- Job: holds three bare charging strips at the rear of a robot, where a dock's sprung fingers meet them, and closes the window round them.
- Datum: the robot's upright axis, y to the rear; z from the top of the steel sled that it stands on.
- Sled: M4 threads at x = ±45, y = 216.
- Strips: 90 x 10 x 1.5 mm, centred at z = 47, 61 and 75, with M3 studs at x = ±32; outer faces at y = 243.5.
- Outer skin: a curved band, inner radius 249.5, from z = 24 to 93, with a window 108 wide from z = 38 to 84.
- Electronics end at y = 196.
- 29.8 V between strips; 10 N from each finger.
- Wet wiping. 200 a year.

Live strips 4 mm apart call for an insulating support, so the carrier is plastic. A mould is not worth it for one L-shaped piece at 200 a year. It is routed from 6 mm ABS with its holes, then bent hot over a form at a 6 mm inner radius. A laser would melt and char the edges, and drive hydrogen cyanide out of the ABS.

The foot runs from y = 206 to the wall and takes two M4 screws. The wall's rear face is at y = 242, which puts the 1.5 mm strips at 243.5.

Three fingers press with 30 N about 55 mm above the foot. In 6 mm sheet, wall and foot together give just under 1 mm; 3 mm sheet would give eight times as much and spoil the contact.

The width is 116 mm. It covers the 108 mm window with 4 mm to spare each side, and the curved skin allows little more: at x = 58 its inside is at y = 242.7. The wall rises to z = 93, level with the band's top. Six 3.4 mm holes take the studs.

The model, in CadQuery:

```python
"""Contact carrier. Here z runs from the floor, and the sled's top is at z = 85."""

import cadquery as cq

BAND_TOP = 172
BAND_HIGH = BAND_TOP + 6
SONAR_Z = 146
CLEAR = {3: 3.4, 4: 4.5, 5: 5.5, 6: 6.6, 8: 9}
PLATE_Z = 65
PLATE_T = 15
PLATE_TOP = PLATE_Z + PLATE_T
SLED_T = 5
SLED_TOP = PLATE_TOP + SLED_T
CONTACT_W, CONTACT_Y, CONTACT_WALL, CONTACT_FIX = 116, 242, 6, (45, 216)
RAIL_PITCH = 14
RAIL_STUD = 32


def both(*places):
    """Places with their mirror images across the first coordinate."""
    return [(side * p[0], *p[1:]) for p in places for side in (1, -1)]


def rail_heights():
    return [SONAR_Z + k * RAIL_PITCH for k in (1, 0, -1)]


back = CONTACT_Y - CONTACT_WALL
front = CONTACT_FIX[1] - 10
foot_top = SLED_TOP + CONTACT_WALL
# The sheet is bent at an inner radius of its thickness.
bend_y = back - CONTACT_WALL
bend_z = foot_top + CONTACT_WALL

carrier = (
    cq.Workplane("YZ")
    .moveTo(front, SLED_TOP)
    .lineTo(bend_y, SLED_TOP)
    .tangentArcPoint((CONTACT_Y, bend_z), relative=False)
    .lineTo(CONTACT_Y, BAND_HIGH)
    .lineTo(back, BAND_HIGH)
    .lineTo(back, bend_z)
    .tangentArcPoint((bend_y, foot_top), relative=False)
    .lineTo(front, foot_top)
    .close()
    .extrude(CONTACT_W / 2, both=True)
)
carrier = (
    carrier.copyWorkplane(cq.Workplane("XZ", origin=(0, back, 0)))
    .pushPoints(both(*[(RAIL_STUD, z) for z in rail_heights()]))
    .hole(CLEAR[3], CONTACT_WALL)
)
carrier = (
    carrier.copyWorkplane(cq.Workplane("XY", origin=(0, 0, foot_top)))
    .pushPoints(both(CONTACT_FIX))
    .hole(CLEAR[4], CONTACT_WALL)
)

result = carrier
```
